In a drone's camera gimbal, this arm hangs from the yaw motor and carries the roll motor. Datum: the yaw axis at that motor's lower face. The roll motor's axis is horizontal, 57 mm below; its mounting face is 45 mm aft and looks forward. Both motors are 35 across and 16 long, with four M2.5 threads on an 18 mm circle and a 6 mm hollow shaft. Leads come down the yaw shaft and enter the roll shaft from behind. They must not be wound up, so yaw has to stop at 155° each way and roll at 45°. For yaw, a post 5.5 across hangs 22 mm aft of the axis, its tip 6 mm above the datum. For roll, the next arm has a lug 24° wide, 19 to 23 mm from the roll axis, straight below it when level, its tip 6 mm ahead of your face. The load is 0.2 kg at 3 g, centred 63 mm ahead of the roll face. 120 a year.

Stop lugs standing off two faces at right angles would need several set-ups on a mill, so I sinter the arm in PA12.

It is a strip 22 mm wide and 5 thick, bent once with a 20 mm outer radius, with a 35 mm disc behind each motor. Ribs along both edges stiffen it and leave a channel for the leads, which pass to the back through a slot 6 mm wide. The slot is the weakest place: 6 N × 63 mm on the remaining 16 by 5 mm is 5.7 MPa, even without the ribs.

The stops are lugs 4 mm thick, 1.5 mm clear of the motors and 10 mm high, so they overlap their mates by 4 mm. The yaw lug stands opposite the post and is 36° wide; with the post's own 7° to each side, it meets it at 155°. Two roll lugs, centred 69° to either side of straight down, leave the 24° lug 45° each way.

The part in CadQuery (millimetres):

```python
"""Yaw arm. x runs aft and z up; the brief's datum, the yaw axis at the motor's lower face, is at (-172, 0, -74.5)."""

import math
import cadquery as cq

CLEAR = {2: 2.4, 2.5: 2.9, 3: 3.4, 4: 4.5}  # clearance drills
PLATE_T = 2
LOWER_T = 2.5
FRAME_LOW = -25
FRAME_UNDER = FRAME_LOW - LOWER_T
BRACKET_DROP = 12
BRACKET_Z = FRAME_UNDER - BRACKET_DROP - PLATE_T
DAMPER_H = 15
GIMBAL_Z = BRACKET_Z - DAMPER_H - PLATE_T
YAW_X = -172
ROLL_X = -127
CAMERA_Z = GIMBAL_Z - 73
GIMBAL_T = 5
BIG_MOTOR = (35, 6, 10)
GIMBAL_PCD = 18
GIMBAL_BORE = 6
YAW_RANGE = (-150, 150)
ROLL_RANGE = (-40, 40)
STOP_PAST = 5
STOP_ARC, STOP_T, STOP_GAP, STOP_OVERLAP = 24, 4, 1.5, 4  # a stop lug's angle, thickness, gap to its motor and overlap with its mate
YAW_STOP_R = 22
YAW_STOP_D = 5.5

DOWN = (0, 0, -1)
YAW_ARM_Z = GIMBAL_Z - sum(BIG_MOTOR[1:])


def motor_seat(plane, origin, d):
    """The holes for a gimbal motor's four screws and for the leads through its shaft."""
    return (
        cq.Workplane(plane, origin=origin)
        .circle(GIMBAL_BORE / 2)
        .polarArray(GIMBAL_PCD / 2, 45, 360, 4)
        .circle(CLEAR[d] / 2)
        .extrude(6, both=True)
    )


def stop_lugs(seat, motor, foot, angles, arc=STOP_ARC):
    """End stops that keep a hand from winding up the leads: lugs beside a motor, each on a foot that grows out of the motor's seat."""
    root, inner, height = motor[0] / 2 - 1, motor[0] / 2 + STOP_GAP, (sum(motor[1:]) + STOP_OVERLAP) / 2
    profile = [(root, -foot), (inner + STOP_T, -foot), (inner + STOP_T, height), (inner, height), (inner, 0), (root, 0)]
    lug = cq.Workplane("XZ").polyline(profile).close().revolve(arc, (0, 0, 0), (0, 1, 0))
    return [lug.rotate((0, 0, 0), (0, 0, 1), angle - arc / 2).val().moved(seat.location) for angle in angles]


def stop_angles(limits):
    """Where two lugs stand, so that a third swings through the range between them."""
    return [side * ((limits[1] - limits[0]) / 2 + STOP_PAST + STOP_ARC) for side in (1, -1)]


back, low, radius = ROLL_X + GIMBAL_T, YAW_ARM_Z - GIMBAL_T, BIG_MOTOR[0] / 2

arm = (
    cq.Workplane("XZ")
    .moveTo(YAW_X, YAW_ARM_Z)
    .lineTo(back - 20, YAW_ARM_Z)
    .tangentArcPoint((20, -20))
    .lineTo(back, CAMERA_Z)
    .lineTo(ROLL_X, CAMERA_Z)
    .lineTo(ROLL_X, low - 15)
    .tangentArcPoint((-15, 15))
    .lineTo(YAW_X, low)
    .close()
    .extrude(11, both=True)
)
arm = arm.union(cq.Workplane("XY", origin=(YAW_X, 0, low)).circle(radius).extrude(GIMBAL_T))
arm = arm.union(cq.Workplane("YZ", origin=(ROLL_X, 0, CAMERA_Z)).circle(radius).extrude(GIMBAL_T))

for side in (1, -1):  # ribs beside the lead
    rib = (
        cq.Workplane("XZ", origin=(0, side * 9.5, 0))
        .moveTo(YAW_X + 14, low)
        .lineTo(ROLL_X - 15, low)
        .tangentArcPoint((15, -15))
        .lineTo(ROLL_X, CAMERA_Z + 20)
        .lineTo(ROLL_X - 5, CAMERA_Z + 25)
        .lineTo(ROLL_X - 5, low - 15)
        .tangentArcPoint((-10, 10))
        .lineTo(YAW_X + 19, low - 5)
        .close()
        .extrude(1.5, both=True)
    )
    arm = arm.union(rib)

post = math.degrees(math.asin(YAW_STOP_D / 2 / YAW_STOP_R))
yaw_seat = cq.Plane((YAW_X, 0, YAW_ARM_Z), (1, 0, 0), (0, 0, 1))
roll_seat = cq.Plane((ROLL_X, 0, CAMERA_Z), DOWN, (-1, 0, 0))
lugs = stop_lugs(yaw_seat, BIG_MOTOR, GIMBAL_T, [180], 2 * (180 - YAW_RANGE[1] - STOP_PAST - post))
lugs += stop_lugs(roll_seat, BIG_MOTOR, GIMBAL_T, stop_angles(ROLL_RANGE))
for lug in lugs:
    arm = arm.union(cq.Workplane(obj=lug))

arm = arm.cut(motor_seat("XY", (YAW_X, 0, low), 2.5))
arm = arm.cut(motor_seat("YZ", (back, 0, CAMERA_Z), 2.5))
arm = arm.cut(cq.Workplane("XY", origin=(back, 0, CAMERA_Z + 24)).box(14, 6, 14))

result = arm
```
